A soldering iron with a 32 mm round body has to be gripped and hung on an upright plate, so that it can be leaned by hand and locked. Heights are from the iron's tip. The plate's near face is 26.5 mm behind the iron's axis; it is 8 mm thick and has a slot 4.1 mm wide, curved at 127 mm radius about the tip. The iron must always point along that radius. Its body is free for gripping between 107 and 146 mm, except for an M4 set screw at 112 mm that must stay in reach, and the grip must release for setting the height without marking the body. The iron weighs under 1 kg and its body gets warm. 200 holders are wanted per year.

One screw in the slot would let the iron swivel. Two M4 screws, 31 mm apart on the 127 mm arc, keep it pointing at the tip's centre wherever it is locked. They thread into the holder's solid back, where 10.5 mm of metal stands behind the bore, and engage for about 7 mm.

A set screw would mark the iron's body, so the holder is a ring clamp. The bore is 32.04 mm, a 2 mm slit opens it on one side, and one M4 screw across two lugs pulls it shut. The wall is 4 mm opposite the slit, thin enough to flex, and 6 mm in front.

The holder is 19 mm high, from 117 to 136 mm above the tip, which keeps clear of the set screw and leaves 10 mm free on either side. A lead-in at the top of the bore helps the body in. I mill, bore and slit it from 6061, which does not mind the warmth, and anodise it.

The part in CadQuery (millimetres):

```python
"""Iron holder."""

import math
import cadquery as cq

SLIDER_Y = (34.5, 42)
ARC_Y = (26.5, SLIDER_Y[0])
ARC_R = 127
HOLDER_ANGLE = 7
FLAT_WASHER_T = 0.8
IRON_D = 32
HOLDER_Z = (117, 136)

# M4x16 screws
SCREW_D = 4
SCREW_LENGTH = 16
PITCH = 0.7
CLEARANCE = 4.5

HOLDER_H = HOLDER_Z[1] - HOLDER_Z[0]
MID_Z = sum(HOLDER_Z) / 2

# Corners (x, y, radius)
OUTLINE = [
    (-20, ARC_Y[0], 2),
    (-20, -22, 20),
    (14, -22, 12),
    (17, -9, 3),
    (28, -9, 2),
    (28, 9, 2),
    (20, 9, 3),
    (20, ARC_Y[0], 2),
]

body = (
    cq.Workplane("XY", origin=(0, 0, HOLDER_Z[0]))
    .polyline([(x, y) for x, y, _ in OUTLINE])
    .close()
    .extrude(HOLDER_H)
)
for x, y, radius in OUTLINE:
    body = body.edges(cq.selectors.NearestToPointSelector((x, y, MID_Z))).fillet(radius)

# Bore for the iron, with a 90 degree lead-in
body = (
    body.faces(">Z")
    .workplane(origin=(0, 0, HOLDER_Z[1]))
    .cskHole(IRON_D + 0.04, IRON_D + 1, 90)
)

# Pinch slot
slot = cq.Workplane("XY", origin=(0, 0, HOLDER_Z[0])).box(
    30, 2, HOLDER_H, centered=(False, True, False)
)
body = body.cut(slot)

# Pinch screw: tapped through, with clearance in front of the slot
pinch = cq.Workplane("XZ", origin=(23, -9, MID_Z))
body = body.cut(pinch.circle(SCREW_D / 2).extrude(-24))
body = body.cut(pinch.circle(CLEARANCE / 2).extrude(-9))

# Blind tapped holes for the holder screws, with the tap's and the drill's run-out
angle = math.radians(HOLDER_ANGLE)
seats = [(s * ARC_R * math.sin(angle), ARC_R * math.cos(angle)) for s in (-1, 1)]
tap_depth = math.ceil(SCREW_LENGTH + 1.5 * PITCH)
drill_depth = tap_depth + math.ceil(2 * PITCH)
holder_screws = cq.Workplane("XZ", origin=(0, ARC_Y[1] + FLAT_WASHER_T, 0)).pushPoints(seats)
body = body.cut(holder_screws.circle(SCREW_D / 2).extrude(tap_depth))
body = body.cut(holder_screws.circle((SCREW_D - PITCH) / 2).extrude(drill_depth))

result = body
```
